- Holds the drive shaft's outer bearing beside the sprocket, reaching back from the end of a side beam.
- Datum: shaft axis; x rearward, z up, in mm.
- Beam: a wall 3 thick from z −140 to 0, flat from −134 to −6 between rounded corners. It ends at x −173 at the top and −223 at the bottom. The plate is welded against it. A road wheel's axle, 36 across, stands out of it at x −278, z −105, and the wheel's hub, 70 across, turns 24 inboard of the beam's wall.
- Flange bearing on the inboard face: 143 square, four M14 on a 111 square, shaft 50.
- A cross plate, 60 high, is welded to the rear edge at x 79.
- The track's guide horns circle the shaft at 113 radius. On the lower run their tips are at z −127 at x −73, and −153 at x −233. A kerb can push that stretch up: keep 50 clear of it.
- Load: 16.8 kN forward, acting 22 inboard of the bearing's mounting face.
- Mud; 200 a year.

The bearing pulls beside the plate and not in its plane, so bending across the thickness decides. At the arm's narrowest place, 69 mm high, 16.8 kN × 32 mm is 538 N m. In 20 mm S355 that gives 117 MPa. The pull also runs 41.5 mm above the arm's middle, which adds 44 MPa of bending in the plane and 12 MPa of direct thrust. That makes 173 MPa, half the yield of 345, even if the cross plate takes nothing. At 10 mm, with a lever of 27 mm, bending across the thickness alone would be about 395 MPa, above the yield of 355.

The shape is laser cut, and the bolt holes are drilled. An arm 76 mm high laps the beam's wall by about 100 mm for welding. Up to the head, its underside stays at least 50 mm above the horns.

The head is 146 mm square, just larger than the bearing's flange. With 12 mm corner radii it reaches 98 mm from the axis, inside the horns' 113 mm circle. At the rear a 6 mm step, 74 mm high, seats the cross plate and keeps its weld away from the bearing.

CAD program (FreeCAD, mm):

```python
"""Outer drive plate. An arm from the beam's tail to the bearing beside the sprocket.

Drawn flat about the shaft axis: y here is the brief's z, and the thickness runs along z.
The constants give places in the chassis, which about_shaft moves to the shaft axis.
"""

import FreeCAD as App
import Part
from FreeCAD import Vector

SPROCKET_X, SPROCKET_Z = 1283, 235
OUTER_PLATE_T = 20
BEAM_REAR = 1085
PLATE_SIDE, SHAFT_HOLE_D = 146, 92  # the head's side, and the hole round the shaft
ARM_FRONT, ARM_ZS = 995, (152, 228)  # the arm stays over 50 above the guide horns
BRIDGE_SEAT = (6, 74, 104)  # rise, top and foot of the cross plate's seat on the rear edge, which keeps its seams off the bearing
UCF_BOLTS = 111
CLEARANCE = {3: 3.2, 5: 5.5, 6: 6.6, 10: 11, 14: 15.5, 16: 17.5}


def bearing_holes():
    return [(a * UCF_BOLTS / 2, b * UCF_BOLTS / 2) for a in (-1, 1) for b in (-1, 1)]


def about_shaft(*points):
    return [(x - SPROCKET_X, z - SPROCKET_Z) for x, z in points]


half, (low, high), (rise, top, foot) = PLATE_SIDE / 2, ARM_ZS, BRIDGE_SEAT
seat = [(half, -foot / 2), (half + rise, -top / 2), (half + rise, top / 2), (half, foot / 2)]
outline = [
    *about_shaft((ARM_FRONT, high), (ARM_FRONT, low + 20), (ARM_FRONT + 55, low), (BEAM_REAR + 25, low)),
    (-half, -half),
    (half, -half),
    *seat,
    (half, half),
    (-half, half),
    (-half, 25),
    (-half - 30, high - SPROCKET_Z),
]
wire = Part.makePolygon([Vector(x, y, 0) for x, y in outline + outline[:1]])
plate = Part.Face(wire).extrude(Vector(0, 0, OUTER_PLATE_T))
plate = plate.makeFillet(12, [e for e in plate.Edges if e.BoundBox.ZLength > OUTER_PLATE_T / 2])

holes = [Part.makeCylinder(SHAFT_HOLE_D / 2, OUTER_PLATE_T + 2, Vector(0, 0, -1))]
for x, y in bearing_holes():
    holes.append(Part.makeCylinder(CLEARANCE[14] / 2, OUTER_PLATE_T + 2, Vector(x, y, -1)))

result = plate.cut(holes)
Part.show(result)
```
